Eight toggle links lock the jaw of a sheet metal brake. This part is a link's upper end, between a pin and an adjusting stem. Sizes are in mm from the pin's axis, with the jaw locked.

- Pin: 7.95 in diameter, in two dry lined bushes, 10 outside and 10 long.
- Stem: its round end, 13.9 in diameter, has a flat top 7.5 below the axis and a groove, 9 in diameter, from 9.7 to 12.7 below. A hexagon starts at 14.5. The stem must turn, yet stay in when pulled.
- The head works in a notch at least 24.6 wide. The notch's floor is 10.3 in front of the axis and reaches 7.5 below it. A frame's face stands 9 behind.
- When locked, the link's foot leans 6° forward. As the jaw opens, the foot swings away from the notch's floor.
- Thrust: 3.5 kN.
- Outdoor use, 3,200 a year.

Thrust passes straight from the stem's flat end to the pin, so the head is short and solid. It is 24 wide, which fits the notch and holds both bushes. They then carry 3,500 / (2 × 8 × 10) = 22 MPa.

The eye is R8, with 3 of metal round the bushes' 10 seat, and stays 1 clear of the frame's face. The foot is 20 deep, to leave 3 beside the stem's bore at its mouth. The sides taper between the two: a straight head 20 deep, leaning 6°, would touch the notch's floor.

The bore is 14 wide and 6.5 deep, and leaves 2.5 of metal under the bush seat. A 2.5 hole crosses its edge, 6 off centre. A spring pin there lies in the stem's groove, so the stem turns but cannot drop out.

The outline is the same across the whole width, so at 3,200 a year the heads are sawn from an extruded 6061 profile. Only the holes are machined.

CAD program (OpenSCAD, mm):

```openscad
// Link head. The origin is on the link's lower pivot, 56 below the pin's axis; z runs up the link, y to the rear.

$fn = 96;

lug_w = 24;
bush_wall = 1;
pin_d = 8;
pin_seat = pin_d + 2 * bush_wall;
link_length = 56;
piston_bore = 14;
piston_top = 48.5;
stem_groove_top = 46.3;
stem_groove_w = 3;
head_foot_z = 42;
head_foot_w = 20;
head_eye_r = 8;
head_foot_r = 1;
dowel_d = 2.5;
dowel_y = 6;
dowel_z = stem_groove_top - stem_groove_w / 2;
eps = 0.01;

// Tapered body with rounded foot corners; the sides run straight to the eye's centre line.
module head_body() {
    lean = atan((head_foot_w / 2 - head_eye_r) / (link_length - head_foot_z));
    corner_y = head_foot_w / 2 - head_foot_r / tan((90 - lean) / 2);
    hull() {
        for (side = [-1, 1])
            translate([side * corner_y, head_foot_z + head_foot_r])
                circle(r = head_foot_r);
        polygon([[0, head_foot_z], [head_eye_r, link_length], [-head_eye_r, link_length]]);
    }
}

module head_profile() {
    difference() {
        union() {
            head_body();
            translate([0, link_length]) circle(r = head_eye_r);
        }
        translate([0, link_length]) circle(d = pin_seat);
    }
}

module head() {
    difference() {
        rotate([90, 0, 90])
            linear_extrude(height = lug_w, center = true)
                head_profile();

        // Piston bore, from the foot up
        translate([0, 0, head_foot_z - eps])
            cylinder(d = piston_bore, h = piston_top - head_foot_z + eps);

        // Dowel hole, across the head
        translate([0, dowel_y, dowel_z])
            rotate([0, 90, 0])
                cylinder(d = dowel_d, h = lug_w + 2 * eps, center = true);
    }
}

head();
```
